A spot of blue is wanted on the brass face of a pendant, at the foot of a pillar 2.95 mm in diameter and 3.95 mm long. The piece lies on the face under that pillar, and an M2 screw, 8 mm long under its head, clamps both. The face is 3.8 mm above the pendant's back, and the screw's end must stay inside the back. On the face, other pieces leave a radius of 5 mm round the screw. A wheel sweeps 1.9 mm above the face, and a bridge crosses 3.15 mm above it, its edge 2.5 mm from the screw's axis. The screw's head is 4.5 mm across. It carries only the clamp load, meets some sweat, and is needed 200 times a year.

Thickness matters more than it seems. Without the tab, the screw's end would lie at 3.8 + 3.95 − 8 = −0.25 mm, outside the back. A 0.5 mm tab brings it 0.25 mm inside, and still leaves 1.4 mm under the wheel.

I cut it by laser from 304 stainless sheet, then polish it and blue it by heat, so the colour needs no paint that a clamped pillar could crack.

A round of 2 mm radius sits under the pillar and leaves a rim of about 0.5 mm, which shows only at a slant, as the screw's head reaches out to 2.25 mm. A lobe of 1.6 mm radius, 3 mm to the side, carries the colour out to 4.6 mm, where it can be seen. From straight in front, the head and the bridge hide about half of the lobe, and some 4 mm² of blue shows. The two are blended with 1 mm radii. The only hole is 2.2 mm, clear of the screw.

The part in FreeCAD (millimetres):

```python
"""Tab."""

import FreeCAD as App
import Part
from FreeCAD import Vector

TAB_T = 0.5
M2_CLEAR = 2.2
TAB_R, TAB_LOBE_AT, TAB_LOBE_R, TAB_BLEND = 2, (-3, 0.3), 1.6, 1


tab = Part.makeCylinder(TAB_R, TAB_T)
lobe = Part.makeCylinder(TAB_LOBE_R, TAB_T, Vector(*TAB_LOBE_AT, 0))
tab = tab.fuse(lobe).removeSplitter()

# The two corners where the lobe meets the round
corners = [
    edge
    for edge in tab.Edges
    if isinstance(edge.Curve, Part.Line) and edge.CenterOfMass.x < 0
]
tab = tab.makeFillet(TAB_BLEND, corners)

result = tab.cut(Part.makeCylinder(M2_CLEAR / 2, TAB_T))
Part.show(result)
```
